- Filling of a wing's aileron, which gives it its shape and keeps its thin skins apart. 400 a year.
- Datum: trailing edge; y forward, z up.
- Skins are flat 0.5 mm sheets. The upper follows a surface rising at 8°, the lower one falling at 4°; at y = 0 their outer faces are about 1.6 mm apart.
- The aileron swings on a strip of cloth, 0.5 mm thick, bonded under the upper skin. The hinge line is at y = 80, z = 11, and the cloth reaches back to y = 65.
- The wing's fixed skins end at y = 81.
- Travel: 20° up, 15° down, without touching the wing.
- Space along the span: 685 mm.
- Hinge moment from the air: about 0.6 N m.

The skins carry the bending and twist, but none closes the front, so the core has to be light, hold them apart and pass the shear between them. Foam does that. The section is the same all along, so I cut the core to 682 mm from a foam profile, with no mould.

The hinge is at the top, so going down swings the lower front corner forward. A square front would hit the wing's lower skin before 15°. I lean the front face back by about 18°. The corner then starts near y = 74 and stays more than 2 mm clear at full travel. Upward travel moves it away from the wing. The corner itself is cut off by about 1 mm.

The upper face is 0.5 mm lower from y = 65 to the front, so the hinge cloth lies flush and the skin stays flat over it. The core is about 16 mm high in front and runs out to roughly 0.5 mm at the trailing edge, where the two skins almost meet.

CAD program (CadQuery, mm):

```python
"""Aileron core."""

from math import radians, tan
import cadquery as cq

UPPER, LOWER = 1, -1
SKIN = 0.9
FOIL = 0.5
EDGE = 1
SLOPES = {UPPER: 8, LOWER: 4}
HINGE = 80
BEVEL = 17
FLAP = (660, 1342)


def slope(angle):
    return tan(radians(angle))


def height(angle, y, inset=0.0):
    return EDGE + y * slope(angle) - inset


def under_skin(y):
    return height(SLOPES[UPPER], y, SKIN + 0.05)


def over_floor(y):
    return -height(SLOPES[LOWER], y, FOIL)


def flap_chin():
    front = HINGE - 1
    return front - (under_skin(front) - over_floor(front)) * slope(BEVEL)


def core_outline():
    front, step, chin = HINGE - 1, HINGE - 15.2, flap_chin()
    corner = [(chin - 1, over_floor(chin - 1)), (chin + slope(BEVEL), over_floor(chin) + 1)]
    return [(0, over_floor(0)), *corner, (front, under_skin(front) - FOIL - 0.02), (step, under_skin(step) - FOIL - 0.02), (step, under_skin(step)), (0, under_skin(0))]


core = cq.Workplane("YZ").polyline(core_outline()).close().extrude((FLAP[1] - FLAP[0]) / 2, both=True)

result = core
```
